Cold refrigerant vapour returns through this line from a freeze dryer's evaporator to its compressor, which rocks by about a millimetre on rubber feet when it starts. Taking the mouth of the compressor's stub as datum, the evaporator's mouth lies in the same upright plane, 153 mm further to the rear and 435 mm higher; both open to the rear and take a 7.94 mm tube 10 mm deep. A capillary will be soldered along some 0.6 m of the line, insulation 19 mm thick goes round both, and the cabinet's rear wall is 248.8 mm behind the datum; 300 a year.

Both mouths face rearward, so the line leaves the evaporator to the rear, drops, and comes forward into the compressor. It lies in one plane, with two bends of 30 mm radius. Copper tube of 7.94 x 0.75 mm fits both sockets for brazing, and a CNC bender makes it in one piece.

The drop stands 210 mm behind the stub. The lower leg is then long enough to flex when the compressor rocks: even with both ends held stiff, 6 x 120,000 x 3.97 / 210² = 65 MPa for each millimetre. Half the length would give four times that, and the joints would crack in time.

At 210 mm there is also room for the insulation in front of the rear wall. The tube is about 0.7 m long, which leaves the 0.6 m that the capillary needs.

CAD program (OpenSCAD, mm):

```openscad
// Suction line. The datum, the mouth of the compressor's stub, is SUCTION_PORT,
// at [-40, 0, 220] here; y runs to the rear and z up.

$fn = 96;
eps = 0.01;

SUCTION = [7.94, 0.75];  // outer diameter, wall
COIL_Z = 540;
COIL_PITCH = 20;
COIL_TURNS = 5.75;
TAIL_BEND = 25;
TAIL_END_Y = 153;
SOCKET = 10;
TAIL_LEAD = 15;
TAIL_X = -TAIL_LEAD - TAIL_BEND;
COIL_TOP = COIL_Z + COIL_PITCH * COIL_TURNS;
COMPRESSOR_Y = -100;
SUCTION_PORT = [TAIL_X, COMPRESSOR_Y + 100, 220];
LINE_BEND = 30;
SUCTION_Y = 210;

COIL_OUT = [TAIL_X, TAIL_END_Y, COIL_TOP];

function socketed(port, depth = SOCKET) = port - [0, depth, 0];

// Straight piece along +y
module along_y(start, end_y, d) {
    translate(start)
        rotate([-90, 0, 0])
            cylinder(d = d, h = end_y - start[1]);
}

// Quarter bend in the YZ plane, from angle a to a + 90
module bend(z, a, d) {
    translate([TAIL_X, SUCTION_Y - LINE_BEND, z])
        rotate([90, 0, 90])
            rotate(a)
                rotate_extrude(angle = 90)
                    translate([LINE_BEND, 0])
                        circle(d = d);
}

// Solid rod along the whole run, lengthened by over at both ends
module run(d, over = 0) {
    bend_y = SUCTION_Y - LINE_BEND;
    top_z = COIL_TOP - LINE_BEND;
    bottom_z = SUCTION_PORT[2] + LINE_BEND;

    along_y(socketed(COIL_OUT, SOCKET + over), bend_y + eps, d);
    bend(top_z, 0, d);
    translate([TAIL_X, SUCTION_Y, bottom_z - eps])
        cylinder(d = d, h = top_z - bottom_z + 2 * eps);
    bend(bottom_z, -90, d);
    along_y(socketed(SUCTION_PORT, SOCKET + over), bend_y + eps, d);
}

module tube(d, wall) {
    difference() {
        run(d);
        run(d - 2 * wall, over = 1);
    }
}

tube(SUCTION[0], SUCTION[1]);
```
